This is the load deck and cover of an indoor carrier: 150 kg of crates stand on it, and it comes off for service. From the tub's middle, the tub is 870 x 480 mm outside; its sides turn in by 22° at ±285 mm to end corners of 50 mm radius, its upper edge falls by 10° beyond ±360 mm, and each end has a recess whose back is at 393 mm, 146 mm wide there and flaring by 22° a side. The deck rests on two cross flanges that start at ±211 mm and on twelve collars for M8 screws with 21 mm heads, at (0 and ±243, ±216), (±415, ±127) and (±373, 0); welding may put a collar 2 mm out. 150 are made a year.

Crates slide on it and it must span 422 mm between the flanges. Steel sheet of 3.42 mm, 477 mm wide, does that: 1,500 N in a line across the middle gives 158 N m and about 180 MPa in line with the two middle screw holes, under the 235 MPa of S235.

It is laser-cut, bent by 10° at both ends with a 4 mm inside radius, and powder-coated red. The outline is drawn 1.5 mm inside the tub's all round, also at the recesses; at the ends and the recess backs the slope tips the sheet's upper edge 0.6 mm outward, which leaves 0.9 mm. So a small welding error does not leave an edge sticking out.

The twelve holes are 12 mm for M8 screws. That takes up 2 mm each way, and a 21 mm head still covers the hole when it is fully off centre. Both ends are alike, so the deck fits either way round.

The model, in CadQuery:

```python
"""Lid. The deck. Its origin is the middle of its underside."""

import math
import cadquery as cq

WALL = 3.04
LID_T = 3.42
HALF_L, HALF_W = 435, 240
KNEE_X, TAPER = 285, 22  # where the sides turn in, and by what angle
KNEE_R, CORNER_R = 28, 50
RECESS_X = 393
RECESS_Y = 73
FLARE = 22
FOLD_X, SLOPE, FOLD_R = 360, 10, 4  # both ends are bent down
LID_INSET = 1.5
LID_HOLE = 12  # under each screw's head; it takes up 2 mm of welding error each way
SIDE_SCREW_X, SIDE_SCREW_Y = (-243, 0, 243), 216
END_SCREWS = [(373, 0), (415, -127), (415, 127)]
sin, cos, tan = (lambda a, f=f: f(math.radians(a)) for f in (math.sin, math.cos, math.tan))


def half_width(x, inset=0):
    """Half width of the tub at x, where its sides turn in."""
    return HALF_W - (x - KNEE_X) * tan(TAPER) - inset / cos(TAPER)


def flank(x, inset=0):
    """Half width of a recess at x."""
    return RECESS_Y + (x - RECESS_X) * tan(FLARE) + inset / cos(FLARE)


def down_slope(x):
    """Distance along the lid's sloping end to the place above x."""
    return (x - FOLD_X - FOLD_R * sin(SLOPE)) / cos(SLOPE)


SIDES = (-1, 1)
END_HOLES = [(down_slope(x), y) for x, y in END_SCREWS]  # on a sloping end

knee, end, back = KNEE_X - LID_INSET * tan(TAPER / 2), HALF_L - LID_INSET, RECESS_X - LID_INSET
fold_y = half_width(FOLD_X, LID_INSET)
end_y = half_width(end, LID_INSET)

# The flat middle, from fold to fold
side = [(-FOLD_X, -fold_y), (-knee, LID_INSET - HALF_W), (knee, LID_INSET - HALF_W), (FOLD_X, -fold_y)]
middle = (
    cq.Workplane("XY")
    .polyline(side + [(-x, -y) for x, y in side])
    .close()
    .extrude(LID_T)
    .edges("|Z")
    .filter(lambda e: abs(e.Center().x) < FOLD_X - 1)
    .fillet(KNEE_R - LID_INSET)
)

# The bend
bend = (
    cq.Workplane("YZ", origin=(FOLD_X, 0, 0))
    .moveTo(0, LID_T / 2)
    .rect(2 * fold_y, LID_T)
    .revolve(SLOPE, (0, -FOLD_R), (1, -FOLD_R))
)

# A sloping end with its notch, laid flat
notch = (
    cq.Workplane("XY")
    .polyline([
        (down_slope(back), -flank(back, LID_INSET)),
        (down_slope(end), -flank(end, LID_INSET)),
        (down_slope(end), flank(end, LID_INSET)),
        (down_slope(back), flank(back, LID_INSET)),
    ])
    .close()
    .extrude(LID_T)
    .edges("|Z and <X")
    .fillet(WALL + LID_INSET)
)
flap = (
    cq.Workplane("XY")
    .polyline([(0, -fold_y), (down_slope(end), -end_y), (down_slope(end), end_y), (0, fold_y)])
    .close()
    .extrude(LID_T)
    .edges("|Z and >X")
    .fillet(CORNER_R - LID_INSET + 1)
    .cut(notch)
    .cut(cq.Workplane("XY").pushPoints(END_HOLES).circle(LID_HOLE / 2).extrude(LID_T))
    .translate((FOLD_X, 0, 0))
    .rotate((FOLD_X, 0, -FOLD_R), (FOLD_X, 1, -FOLD_R), SLOPE)
)

bent_end = bend.union(flap)
lid = (
    middle.union(bent_end)
    .union(bent_end.mirror("YZ"))
    .cut(
        cq.Workplane("XY")
        .pushPoints([(x, s * SIDE_SCREW_Y) for x in SIDE_SCREW_X for s in SIDES])
        .circle(LID_HOLE / 2)
        .extrude(LID_T)
    )
)

result = lid
```
